When a valve is lowered onto its base, its four plug pins must find their contacts unseen. The pins are 1 mm thick, on a 3.4 mm square, and may arrive 0.55 mm off centre. This insulator stands on the circuit board, centred under them; the tunnel's roof is at least 12.5 mm above the board, and no wall is nearer than 5 mm from the centre. It holds four flat fork contacts, 0.4 mm thick, with shanks 2.7 mm wide and prongs that reach 8.6 mm up from the shank's lower end; they are pushed in from below and soldered to the board. Tracks run across the board under it. Supply is 24 V, and 60,000 are needed a year.

The socket is injection moulded in flame-retardant PBT-GF30, parted at its foot, with a core for each of four cavities. It is 8 × 6.8 mm and 10.3 mm high; with its feet it stands 11.1 mm above the board, under the 12.5 mm roof.

Each pin enters a 1.2 mm hole through a 2.8 mm funnel, which gathers it from (2.8 - 1) / 2 = 0.9 mm off centre, more than the 0.55 mm asked. Below the 1.3 mm lid the cavity is 9 mm deep and takes the 8.6 mm prongs. It measures 2.5 × 1.4 mm, with 0.9 mm of plastic to the next one, or 0.7 mm between the grooves below.

Grooves 2.7 × 0.4 mm and 1.2 mm deep at the bottom grip the shanks. Two feet, 0.8 mm high, keep the forks' shanks off the tracks.

The model, in build123d:

```python
"""Valve socket; z = 0 is the underside of its body, which its feet hold 0.8 mm above the board."""

from build123d import *

PLASTIC_DRAFT = 0.5
BARB_L = 1.2
SOCKET, SOCKET_H, SOCKET_LID, FOOT, FOOT_H = (8, 6.8), 10.3, 1.3, (0.8, 4), 0.8
POLE_PITCH = 3.4
CAVITY = (2.5, 1.4)
ENTRY_D = 1.2
FUNNEL_D = 2.8
POLES = [(i * POLE_PITCH / 2, j * POLE_PITCH / 2) for i in (1, -1) for j in (1, -1)]
FORK_W, FORK_T = 2.7, 0.4


def make_cavities():
    """One cavity for each socket contact"""
    with BuildPart() as cavities:
        with BuildSketch(), Locations(POLES):
            Rectangle(*CAVITY)
        extrude(amount=SOCKET_H - SOCKET_LID, taper=PLASTIC_DRAFT)
        with BuildSketch(), Locations(POLES):  # grooves for the shanks
            Rectangle(FORK_W, FORK_T)
        extrude(amount=BARB_L)
    return cavities.part


with BuildPart() as socket:
    with BuildSketch():
        RectangleRounded(*SOCKET, 1)
    extrude(amount=SOCKET_H, taper=PLASTIC_DRAFT)
    with BuildSketch(), GridLocations(SOCKET[0] - FOOT[0], 0, 2, 1):
        Rectangle(*FOOT)
    extrude(amount=-FOOT_H, taper=2 * PLASTIC_DRAFT)
    add(make_cavities(), mode=Mode.SUBTRACT)
    with Locations((0, 0, SOCKET_H)), Locations(POLES):
        CounterSinkHole(ENTRY_D / 2, FUNNEL_D / 2, SOCKET_LID, 90)

result = socket.part
```
